- Task: pass the motor's reduced drive to the toothed belt that pulls a cutting head across its beam.
- Positions are measured along the axis from the front face of the plate that carries the bearing housing, rearward positive.
- Bearings: two of type 6002, bore 15 mm, at 0 to 9 and 31 to 40 mm, with a loose sleeve between their inner rings.
- Driven pulley: 40 to 70 mm, bore 15 mm, 5 mm keyway. It is clamped together with the inner rings and sleeve from the rear end.
- Head belt's pulley: -2 to -30 mm, bore 10 mm. Its 8 mm hub faces the bearings and has an M4 set screw in its middle. The belt's centre is at -20 mm and its pitch radius 15.9 mm.
- Load: 160 N peak belt force, reversing; both strands together pull with up to 320 N. Top speed 360 rev/min.
- One per machine, 200 a year, indoors in a sheet-metal housing.

The shaft carries one pulley on each side of its bearings, so it is stepped: 10 mm in front, 15 mm behind. It is turned from C45, keyseated, ground on the journals and blackened. It has no teeth and needs no hardening.

A collar 19 mm across and 2 mm long separates the two sides. The front pulley's hub stops against it, which puts the belt at -20 mm, and the first inner ring seats on its other face.

The 10 mm end is the weakest place. At the collar the belt bends it with 320 N x 18 mm = 5.8 N m, about 60 MPa. A flat 0.5 mm deep under the hub gives the set screw a seat for the 160 x 0.0159 = 2.5 N m.

Behind, the journal measures 15.01 mm and the pulley's seat 14.98 mm, so that bearings pass it freely. A 20 mm keyseat drives the pulley. The shaft stops 0.5 mm inside the pulley's face, so an M5 end screw really clamps the stack.

The model, in CadQuery:

```python
"""X shaft."""

import cadquery as cq

GRID = 40
X_BEAM_Y = 180
X_BEAM_BACK = X_BEAM_Y + GRID
PULLEY_FACE, PULLEY_FLANGE, SMALL_HUB, LARGE_HUB = 17, 1.5, 8, 10
SHAFT_D = 15
SHOULDER_D = 19
JOURNAL_D = 15.01
PULLEY_SEAT_D = 14.98
RELIEF_W, RELIEF_D = 1.5, 14.4  # where the grinding wheel runs out
CARTRIDGE_L = 40
KEY, KEY_L, END_HOLE_L = 5, 20, 14  # parallel key 5 x 5
PULLEY_END = CARTRIDGE_L + LARGE_HUB + PULLEY_FACE + 2 * PULLEY_FLANGE
SHAFT_END = PULLEY_END - 0.5  # short of the pulley's face, so that the end screw clamps pulley, inner rings and spacer
X_BELT_Y = 200
X_PULLEY_BORE = 10

KEY_PLACE = (SHAFT_D / 2 - 3, 0, (CARTRIDGE_L + PULLEY_END) / 2)
X_PULLEY_END = X_BELT_Y - X_BEAM_BACK + PULLEY_FACE / 2 + PULLEY_FLANGE + SMALL_HUB


def reducer_shaft(shoulder):
    """From its shoulder through both bearings to the large pulley's keyseat and the end screw's thread."""
    journal, seat = JOURNAL_D / 2, PULLEY_SEAT_D / 2
    body = (
        cq.Workplane("XZ")
        .polyline([
            (0, -shoulder), (SHOULDER_D / 2, -shoulder), (SHOULDER_D / 2, 0), (RELIEF_D / 2, 0),
            (RELIEF_D / 2, RELIEF_W), (journal, RELIEF_W), (journal, CARTRIDGE_L), (seat, CARTRIDGE_L),
            (seat, SHAFT_END - 0.8), (seat - 0.8, SHAFT_END), (0, SHAFT_END),
        ])
        .close()
        .revolve(360, (0, 0, 0), (0, 1, 0))
    )  # shaft seats 6002
    keyseat = cq.Workplane("YZ", origin=KEY_PLACE).slot2D(KEY_L, KEY, 90).extrude(SHAFT_D - KEY_PLACE[0])  # keyed shaft 15
    end_hole = cq.Workplane("XY", origin=(0, 0, SHAFT_END)).circle(5 / 2).extrude(-END_HOLE_L)
    return body.cut(keyseat).cut(end_hole)


end = X_PULLEY_END - SMALL_HUB - PULLEY_FACE - 2 * PULLEY_FLANGE
journal_end = (
    cq.Workplane("XY", origin=(0, 0, end))
    .circle((X_PULLEY_BORE - 0.02) / 2)
    .extrude(X_PULLEY_END - end)
    .faces("<Z")
    .edges()
    .chamfer(0.5)
)
flat = (
    cq.Workplane("XY")
    .box(10, X_PULLEY_BORE / 2 + 0.5, SMALL_HUB - 1, centered=(True, False, False))
    .translate((0, X_PULLEY_BORE / 2 - 0.5, X_PULLEY_END - SMALL_HUB))
)  # flat for the set screw

shaft = reducer_shaft(-X_PULLEY_END).union(journal_end).cut(flat)

result = shaft
```
